- Carries an operator's control box beside a booth and lets it swing about an upright bar.
- Datum: middle of the box's back, seen from its front.
- Box: 4.5 kg, on a flange 226 mm wide and 400 mm high, held by M6 screws 95 mm left and right, 182 mm up and down.
- Bar: upright, 178 mm to the right and 35 mm in front of the box's back. Two blocks hold it, centred 126 mm above and 132 mm below the datum. Each block's foot is 28 mm wide and 68 mm high, in the plane of the box's back, with two M6 screws 50 mm apart, one above the other.
- Worst push: 150 N on a stop button 45 mm left of the datum.
- Swing: seen from above, 74° clockwise from its usual place to the booth's front post, whose face is 35 mm from the bar's middle, and 50.5° the other way to the end of a tool holder's arm, 201 to 241 mm below the datum. The plate is the stop at both ends.
- Make 2 a year.

Box and blocks stand on one plane, so a single flat plate joins them: 340 x 435 x 8 mm aluminium, laser-cut, drilled and tapped on a CNC machine from the model's hole table, and anodised. It needs no bends or welds and weighs 3.2 kg.

All the screws come from the front, so the eight M6 holes are tapped right through. That asks for thickness; 8 mm gives a thread deeper than its diameter, without nuts behind.

The push on the stop button bends the plate most at the inner edge of the blocks, 209 mm away. Even if only the 136 mm beside the two feet carried it, 150 x 209 / (136 x 8² / 6) = 22 MPa, far below the alloy's yield. The plate reaches 22 mm past the bar's line, which covers the blocks' feet. On the left it ends 27 mm beyond the flange. Below, it reaches 25 mm past the flange, so that the plate and not the box meets the tool holder's arm; its right edge meets the post. The corners are rounded to 5 mm.

The model, in CadQuery:

```python
"""Box plate."""

import cadquery as cq

SIDES = (-1, 1)
BOX_Z = 1858
BOX_OFF = 178
BOX_LUGS = (95, 182)
SWIVEL_ZS = (1700, 2010)
SWIVEL_BOSS = 26
SWIVEL_SCREWS = 25
BOX_PLATE_T, BOX_PLATE_XS, BOX_PLATE_ZS = 8, (-140, 200), (-225, 210)

BOX_SWIVEL_ZS = (SWIVEL_ZS[0] + SWIVEL_BOSS, SWIVEL_ZS[1] - SWIVEL_BOSS)

plate = (
    cq.Workplane("XY")
    .box(
        BOX_PLATE_XS[1] - BOX_PLATE_XS[0],
        BOX_PLATE_ZS[1] - BOX_PLATE_ZS[0],
        BOX_PLATE_T,
        centered=False,
    )
    .translate((BOX_PLATE_XS[0], BOX_PLATE_ZS[0], -BOX_PLATE_T))
    .edges("|Z")
    .fillet(5)
)

# Threads, drawn at the major diameter
lug_holes = (
    cq.Workplane("XY")
    .rarray(2 * BOX_LUGS[0], 2 * BOX_LUGS[1], 2, 2)
    .circle(6 / 2)
    .extrude(-BOX_PLATE_T)
)
swivel_holes = (
    cq.Workplane("XY")
    .pushPoints([(BOX_OFF, z - BOX_Z + k * SWIVEL_SCREWS) for z in BOX_SWIVEL_ZS for k in SIDES])
    .circle(6 / 2)
    .extrude(-BOX_PLATE_T)
)

result = plate.cut(lug_holes).cut(swivel_holes)
```
